A drone's nose hatch is a thin formed shell that rests on a foam seal. Squeezed foam pushes the hatch's long sides outward. This part, inside the port side, has to stop that.

Requirements, with x forward and z up from the ground:
- It is bonded to the inside of the hatch, whose skin is 1 mm thick.
- It bears sideways against the inner face of a fixed sill, 3.4 mm under the fuselage's outside. The sill runs from x 344 to 716.
- The sill's top edge, at its inner face, is at z 281.5 at x 366 and z 250.6 at x 662, and follows the curved fuselage between.
- The hatch is lowered from above with its rear end tilted up by 3°, slid 9 mm forward to hook in at the front, then swung down at the rear. The part must find its way behind the sill without being guided by hand.
- Load: the side push of a soft foam strip, 4 mm wide.
- 40 a year, used outdoors.

The part has to follow a sill that curves and twists along the nose, so I print it in PA12; no tool is needed for a shape that changes at every section.

A foot lies against the hatch's inside and gives the glue its area. From it a blade 1.4 mm thick hangs 4.5 mm below the sill's top edge, where it stands 0.1 mm clear of the inner face. When the foam pushes the hatch outward, the blade meets the sill almost at once.

The lower half of the blade's outer face tapers away to half the thickness. That gives a lead-in of 0.7 mm as the hatch comes down. The lip runs from x 366 to 662, so it supports most of the side and stays within the sill's length through the 9 mm slide. Only its front end reaches behind the sill by then; the rest follows as the hatch's rear swings down.

The part in build123d (millimetres):

```python
"""Left hatch lip."""

import math
from bisect import bisect
from functools import cache
from build123d import *

BOND = 0.1  # glue line
BODY_WALL = 1.0
SEAM_X, CONE_X, NOSE_X, CONE_END = 293, -200, 828, -272
BODY_DRAFT = 0.022  # slope of keel and crown, for the tools of the two halves
BODY = [(CONE_END - 1, 29.5, 249, 278, 307, 2), (-245, 44, 245, 278, 314, 2.2), (CONE_X, 58, 234, 278, 319, 2.6), (-110, 68, 214, 268, 321, 2.8), (0, 76, 194, 260, 323, 3),
        (110, 83, 179, 254, 323, 3), (230, 87, 170, 251, 321, 3), (SEAM_X, 86, 170, 250, 319, 3), (430, 80, 171, 244, 308, 3), (552, 71, 173, 235, 293, 2.9),
        (655, 61, 175, 226, 278, 2.7), (737, 51, 178, 219, 264, 2.5), (780, 43, 181, 214, 254, 2.3), (810, 33, 185, 210, 242, 2.1), (NOSE_X, 24, 188, 207, 231, 2)]
HATCH = [(726, 238), (590, 250), (455, 263), (335, 274)]  # x, z of its lower edge
LIP_X, LIP_DEEP, LIP_T = (366, 662), 4.5, 1.4  # the hatch's lips hang inside the sills
FRAME_WALL = 2.3


def faired(rows):
    """A function that runs smoothly through the rows without overshoot, and straight on past the ends."""
    at, values = [r[0] for r in rows], [r[1:] for r in rows]
    steps = [b - a for a, b in zip(at, at[1:])]
    rates = [[(v - u) / h for u, v in zip(a, b)] for a, b, h in zip(values, values[1:], steps)]
    inner = [[3 * (g + h) / ((g + 2 * h) / p + (2 * g + h) / q) if p * q > 0 else 0 for p, q in zip(a, b)] for a, b, g, h in zip(rates, rates[1:], steps, steps[1:])]
    slopes = [rates[0], *inner, rates[-1]]

    def row(s):
        if not at[0] < s < at[-1]:
            k = -1 if s >= at[-1] else 0
            return [v + p * (s - at[k]) for v, p in zip(values[k], slopes[k])]
        k = bisect(at, s) - 1
        t, h = (s - at[k]) / steps[k], steps[k]
        return [(1 + 2 * t) * (1 - t) ** 2 * a + t * (1 - t) ** 2 * h * p + t * t * (3 - 2 * t) * b + t * t * (t - 1) * h * q for a, b, p, q in zip(values[k], values[k + 1], slopes[k], slopes[k + 1])]
    return row


def spaced(a, b, steps):
    return [a + (b - a) * k / steps for k in range(steps + 1)]


def spline(points, closed=False):
    return Edge.make_spline(points, periodic=closed, parameters=list(range(len(points) + closed)))


def joined(*runs):
    """A closed outline: a spline through each run of points, and straight lines between the runs."""
    edges = []
    for run, following in zip(runs, (*runs[1:], runs[0])):
        if len(run) > 1:
            edges.append(spline(run))
        edges.append(Edge.make_line(run[-1], following[0]))
    return Wire(edges)


class Skin:
    """Half of a shell. point(station, t) is its outside, with t from 0 to 1 along a plane section; normal is square to the sections; the inside stops at t = end(station)."""

    def __init__(self, point, normal, wall, steps=18, end=lambda station: 1):
        self.point, self.normal, self.wall, self.steps, self.end = point, Vector(normal), wall, steps, end

    def at(self, station, t, depth=0.0):
        """The point that lies depth under the outside."""
        p = self.point(station, t)
        if not depth:
            return p
        inward = self.normal.cross(self.point(station, t + 0.002) - self.point(station, t - 0.002)).normalized()
        slope = inward.dot(self.point(station + 0.5, t) - self.point(station - 0.5, t))
        return p + inward * depth * math.hypot(1, min(abs(slope), 1))

    def run(self, station, depth=0.0, start=0.0, end=1.0):
        return [self.at(station, t, depth) for t in spaced(start, end, self.steps)]

    def shell(self, stations):
        return Solid.make_loft([joined(self.run(s), self.run(s, self.wall, 0, self.end(s))[::-1]) for s in stations])


body_row = faired(BODY)


def oval(x, angle, half, low, mid, high, full_low, full_high):
    """A point of a full oval across x, at an angle from its lowest point toward +y."""
    s, c = math.sin(angle), -math.cos(angle)
    n, h = (full_high, high - mid) if c > 0 else (full_low, mid - low)
    r = (abs(s) ** n + abs(c) ** n) ** (-1 / n)
    return Vector(x, half * r * s, mid + h * r * c)


def body_point(x, t, seam=0.8 * BOND):
    half, low, mid, high, full = body_row(x)
    p = oval(x, math.pi * t, half + BOND - seam, low, mid, high, full, full)
    return p + Vector(0, seam, BODY_DRAFT * abs(p.Y) * math.cos(math.pi * t) ** 3)


fuselage = Skin(body_point, (1, 0, 0), BODY_WALL, 24)  # the port half, from keel to crown


def point(place, x=0.0, y=0.0, z=0.0):
    return (place * Pos(x, y, z)).position


def solve(f, a, b):
    """Where f changes its sign between a and b."""
    rising = f(b) > 0
    for _ in range(24):
        m = (a + b) / 2
        a, b = (a, m) if (f(m) > 0) == rising else (m, b)
    return (a + b) / 2


def sill_span(x):
    """Where a sill starts and ends on the fuselage's section."""
    (front, low), (rear, high) = HATCH[0], HATCH[-1]
    z = high + (low - high) * (x - rear) / (front - rear)
    rise = 8 + 9 * max(1 - (min(x - rear, front - x) - 9) / 60, 0) ** 2  # it follows the corners up
    return [solve(lambda t: fuselage.at(x, t).Z - z - dz, 0.4, 0.9) for dz in (-8, rise)]


@cache
def make_left_hatch_lip():
    """Bonded inside the hatch, it hangs behind the sill, so that the seal can't spread the hatch's side"""
    def section(x):
        t = sill_span(x)[1]
        behind = fuselage.at(x, t, BODY_WALL + FRAME_WALL + BOND) - Vector(0, BOND, 0)
        foot = [fuselage.at(x, t + s, BODY_WALL + 1.5 * BOND) for s in spaced(0.006, 0.044, 3)]
        blade = [behind + Vector(0, y, z) for y, z in ((-LIP_T, 0), (-LIP_T, -LIP_DEEP), (-LIP_T / 2, -LIP_DEEP), (0, -LIP_DEEP / 2), (0, 1))]
        return joined(foot, [fuselage.at(x, t + 0.044, BODY_WALL + LIP_T)], *([p] for p in blade))
    with BuildPart() as lip:
        add(Solid.make_loft([section(x) for x in spaced(*LIP_X, 14)]))
    return lip.part


result = make_left_hatch_lip()
```
